At the motor end of a linear module, the cover has nothing to rest on, because the servo fills the channel there. A support is needed that stands astride the motor. Sizes are from the module's base and centre plane.

- It stands on two seats 20 mm high, with M4 threads at ±52.5 mm. The channel's side walls begin at ±61 mm. A tongue of the end cap slopes inward over each foot, its inner face running from 61.2 mm out at 51 mm up to 54.1 mm out at 60.5 mm up.
- The motor fills ±30 mm, up to 69 mm. A plug on its side reaches 42 mm out and 48 mm up. Its latch reaches 57 mm out, but begins 6.7 mm behind the line of the screws, toward the module's end.
- The cover's inside face lies at 74.5 mm and is flat to ±32 mm, then slopes down to 64.5 mm at ±50 mm. Two M4 screws come down through it at ±25 mm.
- It bears half of a 0.8 kg cover and an occasional hand.
- Yearly need: 200, one per robot.

Between the motor's top at 69 mm and the cover at 74.5 mm there are 5.5 mm. The arch's crown takes 4.5 of them and leaves 1 mm over the motor. That also gives 4.5 mm of thread for the cover's M4 screws, enough for so light a load.

Lower down the opening widens to ±45 mm, up to 50 mm high, which passes the plug with 3 mm at its side and 2 mm above it. The feet reach out to ±58 mm, 3 mm short of the channel's walls. Their tops stop at 55 mm, which leaves 0.2 mm to the end cap's tongues. Only 6 mm of the bridge's thickness lies behind the screws, so the leg clears the plug's latch by 0.7 mm; neither size has room to grow.

The whole outline lies in one plane, so it is milled from 12 mm 6061-T6 plate, with 3.5 mm inside corners for the cutter, and anodised. Deep counterbores bring the foot screws' heads down to 12 mm above the seats, where M4 × 20 screws hold them.

CAD program (FreeCAD, mm):

```python
"""Y cover bridge."""

import FreeCAD as App
import Part
from FreeCAD import Vector

CLEARANCE = {3: 3.4, 4: 4.5, 5: 5.5, 6: 6.6, 8: 9}
COUNTERBORE = {3: 6, 4: 8, 5: 9.5, 6: 11, 8: 14.5}


class FRAME_60:
    side = 60


class Y:
    height = 77
    lip = 61
    cover_screw_y = 25
    seat = 20
    cover_t = 2.5
    frame = FRAME_60


class BRIDGE:  # carries the Y cover over the motor
    t = 12
    inner = 45
    under = 70
    shoulder = 50
    screw_y = 52.5
    foot = 58
    foot_top = 55
    grip = 12


DOWN = Vector(0, 0, -1)


def bridge_holes():
    b = BRIDGE
    top = Y.height - Y.cover_t
    holes = []
    for side in (-1, 1):
        seat = Vector(0, side * b.screw_y, Y.lip)
        holes += [Part.makeCylinder(COUNTERBORE[4] / 2, Y.lip - Y.seat - b.grip, seat, DOWN),
                  Part.makeCylinder(CLEARANCE[4] / 2, Y.lip - Y.seat, seat, DOWN),
                  Part.makeCylinder(4 / 2, top - b.under, Vector(0, side * Y.cover_screw_y, top), DOWN)]
    return holes


b, top, motor = BRIDGE, Y.height - Y.cover_t, Y.frame.side / 2 + 3
half = [(motor - 1, top), (b.inner + 2, Y.lip + 3), (b.inner + 2, b.foot_top), (b.foot, b.foot_top), (b.foot, Y.seat),
        (b.inner, Y.seat), (b.inner, b.shoulder), (motor, b.under)]
outline = half + [(-y, z) for y, z in reversed(half)]
points = [Vector(-b.t / 2, y, z) for y, z in outline]
section = Part.Face(Part.makePolygon(points + points[:1]))
part = section.extrude(Vector(b.t, 0, 0))

# Round the inside corners of the feet and the corners over the motor
rounded = [Vector(0, side * y, z) for side in (-1, 1)
           for y, z in ((b.inner + 2, b.foot_top), (b.inner, b.shoulder), (motor, b.under))]
edges = [e for e in part.Edges if any(e.CenterOfMass.distanceToPoint(p) < 0.01 for p in rounded)]
part = part.makeFillet(3.5, edges)

result = part.cut(bridge_holes()).removeSplitter()
Part.show(result)
```
